Floor of a dough mixer's head, on top of the column. Datum: the spiral's axis, x rearward, y sideways. 300 a year.

- Welded inside walls at x -175.5 to 468.5, y ±165, front corners cut 45° with 48 mm legs.
- Column welded on below: 3 mm sides, outer faces at y ±163, from x 68.5 to 458.5; front plate at x 116.5; open at the rear between 24 mm flanges.
- Spiral spindle at 0, hung from below: 100 mm barrel, four M10 screws on a 122 mm circle. The spiral pulls 1,014 N sideways, 276 mm below the deck, in any direction.
- Chain shaft, 30 mm, at x 168; bearing bolts M14 at y ±58.5; slides 1 mm forward, 14 mm back.
- Motor, 190 mm diameter, hangs through at x 342 and slides ±20 mm. Its bridge takes four M8 bolts from above at (342 ±34, ±125).
- Breaker bar foot below at (-121.5, -15), turned 15°: four M8 bolts from above, 44 x 48 mm apart.
- Switch bracket: M5 at (164, 110) and (186, 110).
- Lamp M20 at (-108.5, 85); 20 mm cable grommet at (236.5, 120).

The spiral's pull gives 1,014 N x 276 mm = 280 Nm of tilting moment, from any side, so this is the thickest plate in the frame: 10 mm mild steel, laser-cut, welded to walls and column and powder coated.

The thickness also saves nuts. The bridge's M8 and the bracket's M5 holes are tapped in the plate, with eight or more pitches of thread.

The motor needs a slot 196 mm wide with 40 mm between its end centres. That leaves 25 mm of plate to the chain shaft's slot and only about 8 mm behind the motor, a strip that relies on its weld to the rear wall.

The spindle's opening is 100.5 mm with 11 mm screw holes. The chain shaft gets a 34 mm slot and two of 15.5 mm, all 15 mm between centres. Breaker bar holes are 9 mm, lamp and grommet holes 20.5 mm.

The part in CadQuery (millimetres):

```python
"""Head deck. x = 0 is the bowl's axis, 163.5 mm in front of the spiral's; z = 0 is the underside, and z points up."""

from math import cos, radians, sin
import cadquery as cq

WALL = 3
NOSE, FIT_UP = 50, 0.1
HEAD = (-15, 635, 168)
HEAD_DECK = 10  # the spiral's spindle stands in it
SPIRAL_X = 163.5
BAR_AT = (42, -15)
BAR_TURN = 15
BAR_SCREWS = [(x, y) for x in (-22, 22) for y in (-24, 24)]
TRANSFER_X = 331.5
MOTOR_X = 505.5
MOTOR_D = 190
BELT_SLOT = 40  # the motor slides 20 in to take the belts, and 20 out to tighten them
TAKE_UP, CHAIN_SLACK = 15, 1  # the transfer shaft slides 1 in and 14 out: more than a pair of links, which is then taken out
BRIDGE_BOLTS = [(MOTOR_X + x, y) for x in (-34, 34) for y in (-125, 125)]
HOUSING_D = 100
HOUSING_PCD = 122
BORE = 30
UNIT_BOLTS = [(0, -58.5), (0, 58.5)]
PIVOT_X = 270
PIVOT_Z = 764
CAM_FLAT = 20
CAM_LEVER = 19
SWITCH_W = 30
PRETRAVEL = 1.3
PAD_Y = 152
SWITCH_AT = (PIVOT_X + CAM_FLAT, PAD_Y - SWITCH_W / 2, PIVOT_Z + CAM_LEVER)  # the plunger's tip
SWITCH_BACK = 50
PAD_X = SWITCH_AT[0] - PRETRAVEL + SWITCH_BACK
PAD_SCREWS = [(PAD_X + x, PAD_Y - 42) for x in (-11, 11)]
LAMP_AT = (55, 85)
GROMMET_AT = (400, 120)


def polar(diameter, turn=45):
    """Four places on a bolt circle."""
    return [(diameter / 2 * cos(radians(turn + a)), diameter / 2 * sin(radians(turn + a))) for a in range(0, 360, 90)]


def corners(plan, inset):
    """The corners of the head, from the rear one at -y round the nose."""
    front, rear, half, nose = plan[0] + inset, plan[1] - inset, plan[2] - inset, NOSE - inset * (2 - 2**0.5)
    return [(rear, -half), (front + nose, -half), (front, nose - half), (front, half - nose), (front + nose, half), (rear, half)]


def deck(plan, shaft_x, thickness):
    """A deck with the seat of a bearing housing and the slots in which the transfer shaft tightens the chains."""
    slot_x = TRANSFER_X + TAKE_UP / 2 - CHAIN_SLACK
    return (
        cq.Workplane("XY")
        .polyline(corners(plan, WALL + FIT_UP))
        .close()
        .extrude(thickness)
        .edges("|Z")
        .fillet(WALL)
        .pushPoints([(shaft_x, 0)])
        .circle(HOUSING_D / 2 + 0.25)
        .cutThruAll()
        .pushPoints([(shaft_x + x, y) for x, y in polar(HOUSING_PCD)])
        .circle(5.5)
        .cutThruAll()
        .pushPoints([(slot_x, 0)])
        .slot2D(TAKE_UP + BORE + 4, BORE + 4)
        .cutThruAll()
        .pushPoints([(slot_x + x, y) for x, y in UNIT_BOLTS])
        .slot2D(TAKE_UP + 15.5, 15.5)
        .cutThruAll()
    )


plate = (
    deck(HEAD, SPIRAL_X, HEAD_DECK)
    .pushPoints([(MOTOR_X, 0)])
    .slot2D(BELT_SLOT + MOTOR_D + 6, MOTOR_D + 6)
    .cutThruAll()
    .pushPoints(BRIDGE_BOLTS)
    .circle(4)
    .cutThruAll()
    .pushPoints(PAD_SCREWS)
    .circle(2.5)
    .cutThruAll()
    .pushPoints([LAMP_AT, GROMMET_AT])
    .circle(10.25)
    .cutThruAll()
)

bar_screws = (
    cq.Workplane("XY", origin=(*BAR_AT, 0))
    .transformed(rotate=(0, 0, BAR_TURN))
    .pushPoints(BAR_SCREWS)
    .circle(4.5)
    .extrude(HEAD_DECK)
)

result = plate.cut(bar_screws)
```
